Two people carry this bench tool, of up to 35 kg, by a folding ring at each side. Please design the ring, 1,200 a year.

It is welded to a pivot, a 14 mm stainless bar 46.6 mm long that turns between two plates 47.6 mm apart. Take the pivot's axis as datum. The frame's flat top lies 11 mm below it and ends 44 mm outboard, where a 10 mm chamfer leads down to the frame's side at 54 mm; the ring should lie on that top when down, and swing up through 80°. The plates end 36 mm outboard at the level of the frame's top, and 30 mm outboard 4 mm higher. Beyond them there is free space.

Fingers or a lifting hook must get hold of the ring while it lies flat. One ring may have to take the whole weight, 343 N. Expect damp site huts and oily hands.

The ring has to be narrow between the plates and wide in the hand, so it is a triangle with its narrow corner on the pivot. It is bent from 8 mm rod in 304, which needs no coating to wear off where it is gripped.

Lying on the frame, the rod's centre is 7 mm below the pivot's axis, and there it just touches the 14 mm bar for welding. The outer bar is 78.5 mm from the axis. That leaves 20 mm between it and the frame's edge for fingers or a hook.

With 343 N in the middle of the outer bar, taken as a beam on 72 mm supports, the rod sees 123 MPa, below its yield of about 210 MPa.

All three corners have the same 9 mm centre-line radius, so one bending tool does them. The ends meet in the middle of a straight leg with a 0.4 mm gap, which is welded shut in the same set-up as the pivot.

The part in build123d (millimetres):

```python
"""Carrying ring. A triangle of rod whose ends meet in the middle of one leg.

The origin is the centre of the narrow corner's bend, 17.5 outboard of the pivot's axis and 7 below it.
The ring lies flat, with X outboard and Z up.
"""

from build123d import *

RING_WIRE, RING_R, RING_REACH, RING_BAR, RING_SEAM = 8, 9, 52, 54, 0.4


def outline(corners):
    """A polygon, rounded at the corners that give a radius."""
    with BuildSketch() as sketch:
        with BuildLine():
            Polyline([corner[:2] for corner in corners], close=True)
        make_face()
        for x, y, radius in (corner for corner in corners if len(corner) == 3):
            fillet(sketch.vertices().sort_by_distance((x, y, 0))[0], radius)
    face = sketch.face()
    return face if face.normal_at().Z > 0 else -face


RING_CENTRES = [(0, 0), (RING_REACH, -RING_BAR / 2), (RING_REACH, RING_BAR / 2)]
RING_HEADING = -Vector(RING_CENTRES[2]).normalized()
RING_BUTT = Vector(RING_CENTRES[2]) / 2 + RING_HEADING.rotate(Axis.Z, -90) * RING_R

with BuildSketch() as path:
    add(outline(RING_CENTRES))
    offset(amount=RING_R)
with BuildPart() as part:
    with BuildSketch(Plane(RING_BUTT, z_dir=RING_HEADING)):
        Circle(RING_WIRE / 2)
    sweep(path=path.wire())
    with Locations(Plane(RING_BUTT, z_dir=RING_HEADING)):
        Cylinder(RING_WIRE, RING_SEAM, mode=Mode.SUBTRACT)

result = part.part
```
